Upright at each corner of a glazed machine cabin 2200 mm high, standing on a steel skid. On two neighbouring faces, those that look along the walls, it meets rails of 50 mm square tube at the top, and in places at the bottom. At the front corners, the face that looks along the side wall also has a second such rail welded to it, 2000 to 2050 mm above the post's foot, and a beam 100 mm wide and 130 mm high, 1790 to 1920 mm above it. Between the rails, framed glass panels are screwed to the same two faces, on their centre lines, 100, 1100 and 2100 mm above the post's foot; at the front corners one of the two walls has only the topmost screw. The post carries about 1 kN downward and must stand 500 N sideways at mid-height, when somebody falls against it. Screws can only be driven from the cabin's side. A cabin has four corners, so 80 posts a year.

50 x 50 x 2 mm tube matches the rails. 500 N at the middle of 2200 mm makes 275 Nm, 47 MPa and 3.6 mm of bow, and 1 kN is far below the 63 kN at which the post would buckle. A heavier wall would only add weight.

Two millimetres are too thin for a good machine thread, so the panels get 4.8 mm tapping screws in 3.8 mm pilot holes, three on each of two neighbouring faces. Because the pattern is the same on both faces, one part serves all four corners, turned by 90° each time. At the front corners two pilots stay empty, which costs less than a second kind of post. The tube is sawn square, drilled, and painted after the cabin is welded.

The part in build123d (millimetres):

```python
"""Corner post, drawn lying along x, with its foot at x = 0."""

import math
from functools import cache
from typing import NamedTuple
from build123d import *

SKID_W = 2400
FOOT_H = 100
BEAM_H = 200
SKID_TOP = FOOT_H + BEAM_H
EDGE_BREAK, MITRE_BREAK = 0.3, 0.15  # cut plates and sawn tubes are dressed by hand before they are painted: the chamfer, and the radius that takes a quarter of a millimetre off a mitre's tip
CABIN_L, CABIN_H, POST = 3400, 2200, 50
BAY_L, BAY_OUT, BAY_H = 2075, 600, 2100
PANE_T = 8  # laminated
FRAME_T = 3
FRAME_LEG = 16
PANE_GAP = 4
TAPPING_PILOT = 3.8
THIN_WALL = 2
DOOR_X = 1175
DOOR_W = 800
DOOR_H = 2000
DOOR_OPEN = 144
DOOR_GAP = 8
LEAF = 30  # tube of the door and the gates
HATCH_W, HATCH_SILL, HATCH_H = 1000, 775, 1180
GATE_W = 590
GATE_H = 1330
GATE_TOP = 2030
GATE_X = 67
GATE_OVER = 12
STOCK = 3  # on the machined faces of castings
PITCH = {3: 0.5, 4: 0.7, 5: 0.8, 6: 1, 8: 1.25, 10: 1.5, 12: 1.75, 16: 2, 20: 1.5, 24: 3}  # M20 is the fine thread of cable glands
CLEARANCE = {3: 3.4, 4: 4.5, 5: 5.5, 6: 6.6, 8: 9, 10: 11, 12: 13.5, 16: 17.5, 24: 26}
CAP_HEAD = {3: (5.5, 2.5), 4: (7, 3), 5: (8.5, 4), 6: (10, 5), 8: (13, 6), 10: (16, 8), 12: (18, 10), 16: (24, 14)}  # ISO 4762: across, key
HERE, OVER = Location(), Rot(180, 0, 0)
FAR, NEAR, BACK, FORTH = Rot(-90, 0, 0), Rot(90, 0, 0), Rot(0, 90, 0), Rot(0, -90, 0)  # turn +z to +y, -y, +x, -x
SIDES = (-1, 1)


class Bore(NamedTuple):
    """A drilled hole from `at` toward its -z; `thread` is the tapped depth, `sink` a countersink's diameter."""

    at: Location
    d: float
    depth: float
    thread: float = 0
    reamed: bool = False
    sink: float = 0
    blind: bool = False


class Seat(NamedTuple):
    """A milled flat ring with its floor at `at`; what stands on it, up to `high`, is cut away. With `fit`, its wall is H7."""

    at: Location
    inner: float
    outer: float
    high: float = STOCK
    fit: bool = False


class Bolts(NamedTuple):
    """Screws whose heads bear at `heads`; they pass `grip` of work before their thread takes hold."""

    size: int
    length: int
    grip: float
    heads: list
    sunk: float = 0
    kind: str = "ISO4762"

    def through(self, start=0.0, end=None):
        sink = 2.24 * self.size if self.kind == "ISO10642" else 0
        return [Bore(at * Pos(0, 0, -start), CLEARANCE[self.size], (end or self.grip) - start, sink=sink) for at in self.heads]

    def tapped(self, wall=0.0):
        """Blind threads, or threads right through a wall of that thickness."""
        deep, pitch = self.length - self.grip, PITCH[self.size]
        thread, depth = (wall, wall) if wall else (math.ceil(deep + 1.5 * pitch), math.ceil(deep + 4 * pitch))
        return [Bore(at * Pos(0, 0, -self.grip), self.size, depth, thread, blind=not wall) for at in self.heads]

    def counterbores(self):
        return [Seat(at, 0, math.ceil(CAP_HEAD[self.size][0] + 1.5), self.sunk) for at in self.heads]

    def in_tube(self):
        """A hole for the head and the key in a tube's outer wall, its rim broken, and one for the shank in the wall that it bears on."""
        way_in = CAP_HEAD[self.size][0] + 3
        return [Bore(at * Pos(0, 0, self.sunk), way_in, self.grip, sink=way_in + 2 * EDGE_BREAK) for at in self.heads] + self.through()

    def moved(self, place):
        return self._replace(heads=[place * at for at in self.heads])


def seen_from(place, features):
    """Holes or seats, in the coordinates of the piece that stands at `place`."""
    return [f._replace(at=place.inverse() * f.at) for f in features]


def outline(points):
    """A face through corners (x, y), or (x, y, radius) where one is rounded."""
    turn = sum(a[0] * b[1] - b[0] * a[1] for a, b in zip(points, [*points[1:], points[0]]))
    face = Face(Wire.make_polygon([p[:2] for p in (points if turn > 0 else points[::-1])]))
    for x, y, radius in (p for p in points if len(p) > 2):
        face = face.fillet_2d(radius, [face.vertices().sort_by_distance((x, y, 0))[0]])
    return face


def round_body(profile, at=HERE):
    """A profile of (radius, height) corners, revolved about z of `at`."""
    return at * Solid.revolve(Plane.XZ * outline(profile), 360, Axis.Z)


def drill(holes):
    """Threads are drawn at their major diameter; blind holes end in the drill's point."""
    tools = []
    for hole in holes:
        r = hole.d / 2
        core = r - PITCH[hole.d] / 2 if hole.thread and hole.blind else r
        mouth = [(0, 0.5), (hole.sink / 2 + 0.5, 0.5), (r, r - hole.sink / 2)] if hole.sink else [(0, 0.5), (r, 0.5)]
        step = [(r, -hole.thread), (core, -hole.thread)] if core < r else []
        end = [(core, -hole.depth), (0, -hole.depth - 0.6 * core)] if hole.blind else [(r, -hole.depth - 0.5), (0, -hole.depth - 0.5)]
        tools.append(round_body(mouth + step + end, hole.at))
    if tools:
        add(tools, mode=Mode.SUBTRACT)


def break_edges(part, axis=Axis.Z, mitred=False):
    """All round the two end faces of a blank: square cuts are chamfered, mitres rounded."""
    faces = part.faces().sort_by(axis)
    edges = faces[0].edges() + faces[-1].edges()
    if mitred:
        fillet(edges, MITRE_BREAK)
    else:
        chamfer(edges, EDGE_BREAK)


class Tube(NamedTuple):
    w: float
    h: float
    wall: float
    r: float


class Member(NamedTuple):
    """A sawn length of tube along its own x, and where its copies stand."""

    tube: Tube
    length: float
    places: list
    holes: list
    mitre: float


POST_TUBE = Tube(POST, POST, 2, 3)


def member(tube, length, places, *holes, mitre=0):
    """Of the given holes it takes those that start on its first copy."""
    near = lambda p: -tube.w < p.X < length + tube.w and abs(p.Y) < tube.w / 2 + 0.1 and abs(p.Z) < tube.h / 2 + 0.1
    return Member(tube, length, places, [h for group in holes for h in seen_from(places[0], group) if near(h.at.position)], mitre)


def upright(x, y, z, turn=0):
    return Pos(x, y, z) * Rot(0, 0, turn) * FORTH


def standing(x, y, z, turn):
    """A place with y up, whose z points to -y before it is turned."""
    return Pos(x, y, z) * Rot(0, 0, turn) * NEAR


H = POST / 2
EDGE, BAY_EDGE, TOP = SKID_W / 2, SKID_W / 2 + BAY_OUT, SKID_TOP + CABIN_H
BAY_FLOOR = SKID_TOP - POST
BAY_TOP = BAY_FLOOR + BAY_H
BAYS = (HERE, Pos(BAY_L, 0, 0) * Rot(0, 0, 180))  # the far one is the near one turned round
END_SPAN, SIDE_SPAN, BAY_SPAN, WALL_H = SKID_W - 2 * POST, CABIN_L - BAY_L - POST, BAY_L - 2 * POST, CABIN_H - 2 * POST
HATCH_HEAD = HATCH_SILL + HATCH_H
HINGE = Pos(DOOR_X, BAY_EDGE + 12, SKID_TOP)
DOOR = HINGE * Rot(0, 0, DOOR_OPEN)  # shut, the leaf runs along its +x
LEAF_W, LEAF_H, LEAF_Y = DOOR_W - 2 * DOOR_GAP, DOOR_H - 2 * DOOR_GAP, -12 - LEAF / 2
GATE_Y = HATCH_W / 2 + GATE_OVER + GATE_W / 2  # the middle of an open gate; shut, the two stay 4 apart


def tapped_for(bolts, places, wall):
    return [hole for at in places for hole in bolts.moved(at).tapped(wall)]


class Pane(NamedTuple):
    """The opening that a framed pane fills, its screws along the width and along the height, and where its copies stand; their z points into the cell."""

    width: float
    height: float
    across: tuple
    up: tuple
    places: list

    def size(self, inset=0):
        """Of the panel as it is ordered, less `inset` all round."""
        return [side - 2 * (PANE_GAP + inset) for side in (self.width, self.height)]


GLASS, LEAF_GLASS = H - FRAME_LEG, FRAME_T + PANE_T / 2  # the middle of the glass, from the outside of a wall and of a leaf
WALL_Z, BAY_Z, BAY_MID, GATE_Z = SKID_TOP + CABIN_H / 2, SKID_TOP + DOOR_H / 2, EDGE + BAY_OUT / 2, GATE_TOP - GATE_H / 2
LOADING_W, APRON_H, TRANSOM_H, LINTEL_H = EDGE - 2 * POST - HATCH_W / 2, HATCH_SILL - 2 * POST - SKID_TOP, TOP - 2 * POST - HATCH_HEAD, TOP - POST - BAY_TOP
ONE, TWO, THREE, TALL = (0,), (-450, 450), (-850, 0, 850), (-1000, 0, 1000)  # screws, from the middle of an edge
PANES = {
    "Rear pane": Pane(END_SPAN, WALL_H, THREE, TALL, [standing(CABIN_L - GLASS, 0, WALL_Z, -90)]),
    "Loading pane": Pane(LOADING_W, WALL_H, ONE, TALL, [standing(GLASS, s * (EDGE - POST - LOADING_W / 2), WALL_Z, 90) for s in SIDES]),
    "Apron pane": Pane(HATCH_W, APRON_H, ONE, ONE, [standing(GLASS, 0, SKID_TOP + POST + APRON_H / 2, 90)]),
    "Transom pane": Pane(HATCH_W, TRANSOM_H, ONE, ONE, [standing(GLASS, 0, TOP - POST - TRANSOM_H / 2, 90)]),
    "Side pane": Pane(SIDE_SPAN, WALL_H, TWO, TALL, [standing(BAY_L + SIDE_SPAN / 2, s * (EDGE - GLASS), WALL_Z, 90 - 90 * s) for s in SIDES]),
    "Lintel pane": Pane(BAY_SPAN, LINTEL_H, (), ONE, [bay * standing(BAY_L / 2, GLASS - EDGE, BAY_TOP + LINTEL_H / 2, 180) for bay in BAYS]),
    "Bay pane": Pane(BAY_SPAN, DOOR_H, TWO, THREE, [standing(BAY_L / 2, GLASS - BAY_EDGE, BAY_Z, 180)]),
    "Door side pane": Pane(DOOR_X - 2 * POST, DOOR_H, ONE, THREE, [standing(DOOR_X / 2, BAY_EDGE - GLASS, BAY_Z, 0)]),
    "Bay end pane": Pane(BAY_OUT - 2 * POST, DOOR_H, (), THREE, [bay * standing(x, -BAY_MID, BAY_Z, turn) for bay in BAYS for x, turn in ((GLASS, 90), (BAY_L - GLASS, -90))]),
    "Bay roof pane": Pane(BAY_SPAN, BAY_OUT - 2 * POST, THREE, (), [bay * Pos(BAY_L / 2, -BAY_MID, BAY_TOP - GLASS) * OVER for bay in BAYS]),
    "Door pane": Pane(LEAF_W - 2 * LEAF, LEAF_H - 2 * LEAF, (), THREE, [DOOR * standing(DOOR_W / 2, LEAF_Y + LEAF / 2 - LEAF_GLASS, DOOR_H / 2, 0)]),
    "Gate pane": Pane(GATE_W - 2 * LEAF, GATE_H - 2 * LEAF, (), TWO, [standing(GATE_X - LEAF / 2 + LEAF_GLASS, s * GATE_Y, GATE_Z, 90) for s in SIDES]),
}


def pane_screws(pane):
    """Edge by edge, through the leg of the pane's frame and a packer into the tube."""
    width, height = pane.size(FRAME_T)
    edges = [[Pos(x, s * height / 2, FRAME_LEG) * turn for x in pane.across] for s, turn in zip(SIDES, (FAR, NEAR))]
    edges += [[Pos(s * width / 2, y, FRAME_LEG) * turn for y in pane.up] for s, turn in zip(SIDES, (BACK, FORTH))]
    return [Bolts(5, 16, FRAME_T + PANE_GAP, heads, kind="ISO7380") for heads in edges if heads]


@cache
def pane_holes(wall):
    """A thick wall is tapped for button screws; a thin one has pilot holes for tapping screws."""
    holes = [hole for pane in PANES.values() for screws in pane_screws(pane) for hole in tapped_for(screws, pane.places, wall)]
    return holes if wall > THIN_WALL else [Bore(hole.at, TAPPING_PILOT, wall) for hole in holes]


def glazed(tube, length, places, *holes):
    """A member that panes are screwed to."""
    return member(tube, length, places, pane_holes(tube.wall), *holes)


ENDS_X = (H, CABIN_L - H)
SIDES_Y = (H - EDGE, EDGE - H)
CORNER_POST = glazed(POST_TUBE, CABIN_H, [upright(ENDS_X[i], SIDES_Y[j], SKID_TOP, 90 * k) for k, (i, j) in enumerate(((1, 0), (1, 1), (0, 1), (0, 0)))])
m = CORNER_POST

over = m.tube.w if m.mitre else 0
with BuildPart() as part:
    with BuildSketch(Plane.YZ.offset(-over)):
        RectangleRounded(m.tube.w, m.tube.h, m.tube.r)
        RectangleRounded(m.tube.w - 2 * m.tube.wall, m.tube.h - 2 * m.tube.wall, m.tube.r - m.tube.wall, mode=Mode.SUBTRACT)
    extrude(amount=m.length + 2 * over)
    if m.mitre:
        with BuildSketch():
            add(outline([(-over, -over), (m.length + over, -over), (m.length - over, over), (over, over)]))
        extrude(amount=m.tube.h, both=True, mode=Mode.INTERSECT)
    break_edges(part, Axis.X, m.mitre)
    drill(m.holes)

result = part.part
```
